Coolant spray and oil must stay out of a motor's terminal box. Please design the seal between the box's rim and its lid, for 6,000 motors a year.

Measured from the middle of the box, the rim is 60 by 80 mm with 4 mm corners, and its walls are 3 mm thick at the top. The lid covers 60.8 by 80.8 mm. Four M4 screws at x = ±25 and y = ±35 pull the lid down onto metal stops, 1.5 mm high. The stops fill the corners outwards from 2.8 mm round each screw. Inside them, bosses widen the rim to 4.7 mm round each screw. The screw holes themselves aren't sealed. The box reaches 110 °C at worst and is opened now and then to connect cables.

The joint is flat and its gap is fixed at 1.5 mm, so a flat gasket is enough. I use 2 mm sheet, which the stops let squeeze by 25% however hard the screws are turned. NBR stands oil and coolant. A steel-rule die cuts the piece in one stroke and costs little for 6,000 a year.

The frame follows the lid's outline, 60.8 by 80.8 mm, and is 3.4 mm wide along the sides. At the corners it doesn't run round the outside. It steps in and passes inside the screws, so their unsealed holes stay on the wet side.

The cut-outs there start 3 mm round each screw, which leaves 0.2 mm to the stops and keeps rubber from being trapped under them. The band round them is another 3 mm wide. Only 1.7 mm of it bears on the bosses, which makes the corners the narrowest part of the seal.

The part in build123d (millimetres):

```python
"""Lid gasket."""

import math
from build123d import *

BOX_L = 60
BOX_W = 80
BOX_R = 4
BOX_WALL = 3
GASKET_T = 2
GASKET_EYE = 6
LID_STOP = 2.8
GASKET_PLAY = 0.2
LID_SCREW = (25, 35)
LID_LIP = 0.4
LID_SCREWS = [(x * LID_SCREW[0], y * LID_SCREW[1]) for x in (-1, 1) for y in (-1, 1)]


def lid_corners(radius):
    """The four corners, out from a circle round each of the lid's screws."""
    with BuildSketch() as corners:
        with Locations([(x + math.copysign(5, x), y + math.copysign(5, y)) for x, y in LID_SCREWS]):
            RectangleRounded(10 + 2 * radius, 10 + 2 * radius, radius)
    return corners.sketch


def box_opening(boss):
    with BuildSketch() as opening:
        Rectangle(BOX_L - 2 * BOX_WALL, BOX_W - 2 * BOX_WALL)
        add(lid_corners(boss), mode=Mode.SUBTRACT)
        fillet([v for v in opening.vertices() if abs(v.X) > BOX_L / 2 - BOX_WALL - 0.01 or abs(v.Y) > BOX_W / 2 - BOX_WALL - 0.01], 1)
    return opening.sketch


with BuildPart() as gasket:
    with BuildSketch():
        RectangleRounded(BOX_L + 2 * LID_LIP, BOX_W + 2 * LID_LIP, BOX_R)
        add(box_opening(GASKET_EYE), mode=Mode.SUBTRACT)
        add(lid_corners(LID_STOP + GASKET_PLAY), mode=Mode.SUBTRACT)  # it passes inside of the screws
    extrude(amount=GASKET_T)

result = gasket.part
```
